- Screens the upper half of a front suspension strut from stones and spray that come from ahead and from the tyre.
- Datum: centreline, front axle, ground; left / forward / up, in mm.
- Strut: its axis runs from 423/50/246 to 285/50/603; its spring is 78 across.
- Hull side: a flat steel wall at 180 left, which can take screws. A bracket stands on it from 129 forward onward.
- Nose panel: ends at 102 forward, and reaches 320 left.
- Tyre: at full lock and full bump it comes in to about 410 left, at 100 forward.
- No load but stones and washing; it mustn't rattle.
- Must come off for work on the strut.
- 40 a year.

The screen has to stand between nose panel and spring, a gap of 13 mm. I put its front face at 100 mm forward. With 1.9 mm sheet it leaves 9 mm to the spring and 2 to the nose.

From the hull it reaches out to 402 mm left, just inside the tyre's path. Its outer edge slopes up and inward beside the spring. Along that slope I fold a flange 115 mm deep toward the rear. It covers the spring's full width and 26 mm more, keeps off what the tyre throws, and stiffens the edge against rattling.

A second flange, 28 mm deep, is folded forward against the hull and stops 1 mm short of the bracket. Two M5 screws through it, 80 mm apart, are reached from the side once the nose panel is off.

It is laser-cut and folded from bare stainless 304, since stones would soon chip paint here.

The model, in FreeCAD:

```python
"""Left shroud. Here y points rearward: 100 forward is y = -100."""

import math
import FreeCAD as App
import Part
from FreeCAD import Vector

X, Y, Z = Vector(1, 0, 0), Vector(0, 1, 0), Vector(0, 0, 1)
CLEAR = {3: 3.4, 4: 4.5, 5: 5.5, 6: 6.6, 8: 9, 10: 11, 12: 13}  # clearance holes, ISO 273 medium, but fine for M12
T_SKIN = 1.9
HULL_X = 180
SHROUD_Y, SHROUD_SCREWS = (-100, 15), [(-116, 560), (-116, 640)]
R_IN = 2  # inside bend radius
R_OUT = R_IN + T_SKIN

SHROUD_X, SHROUD_EDGE = HULL_X + T_SKIN, [(402, 497), (312, 661)]


def polygon(points):
    return Part.makePolygon(points + points[:1])


# Front sheet, up to where its two bends start
low, high = [Vector(x, SHROUD_Y[0], z) for x, z in SHROUD_EDGE]
toe = Vector(330, SHROUD_Y[0], 456)
along = (low - high).normalize()
outward = along.cross(Y)
flat_high = high - X * (R_OUT / outward.x)
flat_low = low - (toe - low) * (R_OUT / (toe - low).dot(outward))
bend_x = SHROUD_X + R_IN
front = Part.Face(polygon([
    Vector(bend_x, SHROUD_Y[0], 661),
    Vector(bend_x, SHROUD_Y[0], 535),
    Vector(290, SHROUD_Y[0], 535),
    toe,
    flat_low,
    flat_high,
])).extrude(Y * T_SKIN)

# Side sheet along the sloping edge
side = Part.Face(polygon([
    high + Y * R_OUT,
    low + Y * R_OUT,
    Vector(low.x, SHROUD_Y[1], low.z),
    Vector(high.x, SHROUD_Y[1], high.z),
])).extrude(outward * -T_SKIN)

# Its bend: the ends slip along the edge, from the front sheet's corners to the side sheet's
slip_high = along * (high - flat_high).dot(along)
slip_low = along * (low - flat_low).dot(along)
sections = []
for k in range(7):
    turn = math.radians(90 * k / 6)
    radial = outward * math.sin(turn) - Y * math.cos(turn)
    a = flat_high + Y * R_OUT + slip_high * (k / 6)
    b = flat_low + Y * R_OUT + slip_low * (k / 6)
    sections.append(polygon([a + radial * R_OUT, b + radial * R_OUT, b + radial * R_IN, a + radial * R_IN]))
side_bend = Part.makeLoft(sections, True, False)

# Flange on the hull, with its bend
flange_y = SHROUD_Y[0] - 28
bend_y = SHROUD_Y[0] - R_IN
center = Vector(bend_x, bend_y, 535)
diagonal = Vector(-1, 1, 0).normalize()
p1 = Vector(SHROUD_X, flange_y, 535)
p2 = Vector(HULL_X, flange_y, 535)
p3 = Vector(HULL_X, bend_y, 535)
p4 = center + Y * R_OUT
p5 = center + Y * R_IN
p6 = Vector(SHROUD_X, bend_y, 535)
profile = Part.Wire([
    Part.makeLine(p1, p2),
    Part.makeLine(p2, p3),
    Part.Arc(p3, center + diagonal * R_OUT, p4).toShape(),
    Part.makeLine(p4, p5),
    Part.Arc(p5, center + diagonal * R_IN, p6).toShape(),
    Part.makeLine(p6, p1),
])
flange = Part.Face(profile).extrude(Z * (661 - 535))

shroud = front.multiFuse([side_bend, side, flange], 1e-4).removeSplitter()

for y, z in SHROUD_SCREWS:
    shroud = shroud.cut(Part.makeCylinder(CLEAR[5] / 2, 8, Vector(HULL_X - 4, y, z), X))

result = shroud
Part.show(result)
```
